Design the part that closes a rubber sleeve onto the cable of a site plug, to seal it and hold it against a 200 N pull. Distances run rearward from the grip's end face.

- **Grip:** the face is 72 mm across. Eight dogs, 5 mm wide, 2 mm radially and 3 mm high, stand evenly on a 69.4 mm circle to take twist.
- **Cuff:** the sleeve's cuff sits on a nose 59.1 mm across. Its bead, 3.3 mm thick and 3 mm back, must stay squeezed by about a fifth, even with the nut slack.
- **Sleeve:** 56 mm outside from 17 mm to its end at 36 mm. It must not pull out rearward.
- **Nut:** a greased cone, 35° to the axis, measures 75 mm across at 24.4 mm and 51 mm at 41.5 mm when slack. It advances 8 mm and is tightened to 15 Nm. Its thread leaves 71.7 mm inside.
- **Cable:** up to 50 mm must pass when open.
- **Use:** outdoors, wet, reopened for rewiring.
- **Volume:** 20,000 a year.

The sleeve must shrink evenly all round and open again, so the collet is a ring with 24 spring fingers. The cone closes them by 2 × 8 × tan 35° = 11 mm across. The jaw faces then stand at about 22.4 mm radius, where each finger has 5.9 mm. At the heel a jaw is 5.7 mm wide, so neighbours just clear there; the tips, which close further, need a test.

Unfilled polyamide suits fingers 1.5 mm thick that bend by an estimated 3 %, still to be tested. A 2 mm rib on each finger carries the heel on which the cone bears. The heel stands near the middle of the 18 mm jaw, so the cone pushes near the centre of the squeezed rubber. A 1.5 mm hook behind the sleeve holds it in.

The ring's bore is 64.3 mm at the bead. That leaves 2.6 mm for 3.3 mm of rubber, a squeeze of about a fifth that does not rely on the nut. In polyamide 6 it would not last: soaked, that grows by about 2.5 %, or 0.9 mm on the ring's 35.4 mm outer radius, where the nut's thread leaves 0.45 mm. The ring would bind there and the squeeze fall to about a tenth, so the collet is moulded in polyamide 12, which grows by about 0.3 %, or 0.1 mm, and keeps the squeeze near a fifth. Eight notches fit over the dogs with 0.5 mm of play, room for the ring to swell and roll.

At 20,000 a year it is injection moulded. The ribs run on into the ring, so there are no undercuts and two plates are enough.

The part in CadQuery (millimetres):

```python
"""Collet. A ring with thin, ribbed fingers; the nut's cone bears on each rib's heel and presses the jaw under it onto the seal.

z runs forward, towards the grip, whose end face is at z = 43.5; the brief measures rearward from that face.
Material: unfilled polyamide 12; soaked polyamide 6 would swell until the ring binds in the nut's thread.
"""

from math import radians, tan
import cadquery as cq

RIB = 2
DRAFT = 0.6
PLAY, EDGE = 0.2, 0.5
GLAND_THREAD_R, GLAND_END = 37.5, 43.5
ENTRY_R, CONE_Z, CONE_SLOPE = 25.5, 2, tan(radians(35))  # the cone closes the jaws by 11 across; it is greased like the thread
FINGERS, FINGER_T, FINGER_W, JAW_W = 24, 1.5, 7, 5.2
JAW_R, JAW_Z, JAW_L, HOOK = 28, 7.5, 18, 1.5
HEEL_R, HEEL_W, ROOT_Z = 35, 2, 38  # the heel stands near the jaw's middle, so the cone pushes near the centre of the rubber
COLLET_R, COLLET_BORE_R = 35.4, 32.1  # its ring bears on the grip's end and squeezes the cuff 22 % on the nose
DOGS, DOG_R, DOG_W, DOG_H, DOG_PLAY = 8, 34.7, 5, 3, 0.5  # the ring has room to swell and roll
CUFF_BEAD = 0.6
BEAD_Z = 40.5
KNEE_Z = JAW_Z + JAW_L
HEEL_Z = CONE_Z + (HEEL_R - ENTRY_R) / CONE_SLOPE


def draft(height):
    return height * tan(radians(DRAFT))


def outline(*corners):
    """A closed profile through (u, v) or (u, v, corner radius)."""
    wire = cq.Wire.makePolygon([cq.Vector(c[0], 0, c[1]) for c in corners], close=True)
    for u, v, radius in (c for c in corners if len(c) == 3):
        point = cq.Vector(u, 0, v)
        vertex = min(wire.Vertices(), key=lambda p: (p.Center() - point).Length)
        wire = wire.fillet2D(radius, [vertex])
    return cq.Workplane("XZ").add(wire).toPending()


def both_sides(*corners):
    """A profile across the x axis, from its +y half."""
    return cq.Workplane("YZ").polyline([*corners, *[(-y, z) for y, z in reversed(corners)]]).close()


def band(*corners):
    """Half a ring of that section, on the +x side."""
    return outline(*corners).revolve(180, (0, 0), (0, 1)).rotate((0, 0, 0), (0, 0, 1), -90)


def finger_inside():
    """The inner line of a finger: the hook behind the seal, the jaw and the stem."""
    return [(JAW_R - HOOK, JAW_Z - HOOK), (JAW_R - HOOK, JAW_Z), (JAW_R, JAW_Z), (JAW_R + draft(JAW_L), KNEE_Z),
            (COLLET_BORE_R - draft(ROOT_Z - KNEE_Z), KNEE_Z + 2), (COLLET_BORE_R, ROOT_Z)]


def dogs(play, z):
    """They stand on the grip's end and keep the collet from turning."""
    return (
        cq.Workplane("XY", origin=(0, 0, z))
        .polarArray(DOG_R, 180 / DOGS, 360, DOGS)
        .rect(RIB + 2 * play, DOG_W + 2 * play)
    )


slope, tip, root = draft(GLAND_END - ROOT_Z), JAW_Z - HOOK, COLLET_BORE_R + FINGER_T
back = root - draft(ROOT_Z - KNEE_Z)
heel = (
    both_sides((HEEL_W / 2, tip), (HEEL_W / 2 + draft(ROOT_Z - tip), ROOT_Z))
    .extrude(GLAND_THREAD_R)
    .intersect(band((JAW_R + EDGE, JAW_Z - EDGE), (HEEL_R, HEEL_Z, 4), (COLLET_R, ROOT_Z), (root - 1, ROOT_Z),
                    (root - 1, KNEE_Z + 2), (JAW_R + 1, KNEE_Z)))
)
finger = (
    both_sides((JAW_W / 2, tip), (FINGER_W / 2, ROOT_Z))
    .extrude(COLLET_R)
    .intersect(band(*finger_inside(), (root + 1, ROOT_Z), (root, ROOT_Z - 1, 2), (back, KNEE_Z + 1),
                    (JAW_R + FINGER_T + draft(JAW_L), KNEE_Z - 1), (JAW_R + FINGER_T, JAW_Z + 1), (JAW_R, tip)))
    .union(heel)
)
# The ring rolls a little as the fingers close; its front is eased to stay clear of the nut's thread
collet = (
    outline((COLLET_BORE_R, ROOT_Z), (COLLET_R, ROOT_Z), (COLLET_R - slope, BEAD_Z), (COLLET_R - EDGE, GLAND_END),
            (COLLET_BORE_R + CUFF_BEAD, GLAND_END), (COLLET_BORE_R + slope, GLAND_END - 1.2))
    .revolve(360, (0, 0), (0, 1))
    .cut(dogs(DOG_PLAY, GLAND_END).extrude(-DOG_H - PLAY, taper=DRAFT))
)
for i in range(FINGERS):
    collet = collet.union(finger.rotate((0, 0, 0), (0, 0, 1), 360 / FINGERS * i))

result = collet
```
